Two geared shafts, 50 mm apart, open and close a robot's gripper; this gear sits on the one that is not driven by the motor. It meshes with a 50-tooth gear of module 1 and 20°, which has a tooth on the line of centres in the middle setting, and sits on an 8 mm shaft with a 3 mm cross hole. Seen from the front, with this shaft as origin and x toward the other, the finger's link points to -117° in the middle setting and swings 40° anticlockwise and 13° clockwise; the cross hole lies 45° from the link. The pocket is 8.5 mm deep with a 27 mm radius, but on the side away from the other shaft its wall stands only 11 mm from this one, and the finger's second link turns there on a pin 15 mm from this shaft, with an eye 10 mm across. If one finger jams, 4 N m pass through the teeth. Each gripper has one, so 25 a year.

Equal and opposite motion of the fingers asks for the same 50 teeth as the mate. A full wheel, 26 mm in radius, would run into the pocket's outer wall and the second link's eye; the shaft swings only 53°, so a sector is enough. Ten teeth, over 72°, leave at least one tooth beyond the line of centres at either end of the swing. The arc runs from -50.4° to 21.6°, from the middle of one gap to the middle of another, which gives ten whole teeth. From -48° to 24°, in round figures, it would end 2.4° off the gaps: it would shave the outer flank of the last tooth, and at the other end leave a fin of an eleventh, 0.5 mm thick at its foot, which could break off into the mesh.

At 4 N m the tooth force is 4 / 0.025 = 160 N. On a 7 mm face, bending at the root is 160 / (7 x 1 x 0.4) = 57 MPa, which 7075-T6 bears easily at a third of the weight of steel.

The 16 mm hub takes a 3 mm spring pin through hub and shaft. A set screw would slip or mark the shaft. The hole runs through the middle of the face and leaves the hub outside the toothed arc, so the pin can be driven in past the teeth. The blank is milled and reamed first, then hobbed from its bore.

The part in CadQuery (millimetres):

```python
"""Idle sector."""

import math
import cadquery as cq

BACKLASH = 0.12
GEAR_AT = (25, 46)
FINGER_X = 48
GRIP_MODULE = 1
GRIP_TEETH = (50, 25)
GRIP_Z = (-8, -1)
LINK_LEAN = math.degrees(math.atan2(FINGER_X - GEAR_AT[0], GEAR_AT[1]))
PIN_D = 8
SPRING_PIN, SPRING_PIN_WAY = (3, 16, 0.6, 0.36), 45  # ISO 8752, through hub and shaft, 45 degrees from the link; 4 N m shears it with 1 of the 6.3 kN that it bears


def polar(r, angle, centre=(0, 0)):
    return (centre[0] + r * math.cos(math.radians(angle)), centre[1] + r * math.sin(math.radians(angle)))


def gear_sketch(plane, module, teeth, phase=0.0):
    """Involute teeth of 20 degrees; phase is the angle of a tooth's middle."""
    pitch = module * teeth / 2
    base, root, tip = pitch * math.cos(math.radians(20)), pitch - 1.25 * module, pitch + module
    involute = lambda r: math.degrees(math.tan(math.acos(base / r)) - math.acos(base / r))
    half = lambda r: 90 / teeth - math.degrees(BACKLASH / 2 / pitch) + involute(pitch) - involute(max(r, base))
    radii = [root + (tip - root) * k / 4 for k in range(5)]
    sketch = cq.Workplane(plane).moveTo(*polar(root, phase - half(root)))
    for k in range(teeth):
        at, after = phase + k * 360 / teeth, phase + (k + 1) * 360 / teeth
        sketch = (
            sketch.spline([polar(r, at - half(r)) for r in radii[1:]], includeCurrent=True)
            .lineTo(*polar(tip, at + half(tip)))
            .spline([polar(r, at + half(r)) for r in reversed(radii[:-1])], includeCurrent=True)
            .lineTo(*polar(root, after - half(root)))
        )
    return sketch.close()


SECTOR_HUB = 8
SECTORS = {"drive": (104, 228, 0), "idle": (-50.4, 21.6, 180 / GRIP_TEETH[0])}  # from, to, and the angle of a tooth; the idle arc ends in the middle of gaps


def sector_outline(which):
    first, last, _ = SECTORS[which]
    return [(0, 0), *[polar(40, first + (last - first) * k / 4) for k in range(5)]]


def link_way(s):
    """The way that the left (1) or right (-1) links point."""
    return s * LINK_LEAN - 90


def sector_pin(s):
    """Its ends lie clear of the teeth."""
    way = link_way(s) + 180 - s * SPRING_PIN_WAY
    return cq.Plane(
        origin=(*polar(SECTOR_HUB, way), (GRIP_Z[1] - GRIP_Z[0]) / 2),
        xDir=(0, 0, 1),
        normal=(*polar(1, way), 0),
    )


which = "idle"
s = -1

face = GRIP_Z[1] - GRIP_Z[0]
sector = cq.Workplane("XY").polyline(sector_outline(which)).close().extrude(face)
hub = cq.Workplane("XY").circle(SECTOR_HUB).extrude(face)
bore = cq.Workplane("XY").circle(PIN_D / 2).extrude(face)
pin_hole = cq.Workplane(sector_pin(s)).circle(SPRING_PIN[0] / 2).extrude(-2 * SECTOR_HUB)

result = (
    gear_sketch("XY", GRIP_MODULE, GRIP_TEETH[0], SECTORS[which][2])
    .extrude(face)
    .intersect(sector)
    .union(hub)
    .cut(bore)
    .cut(pin_hole)
)
```
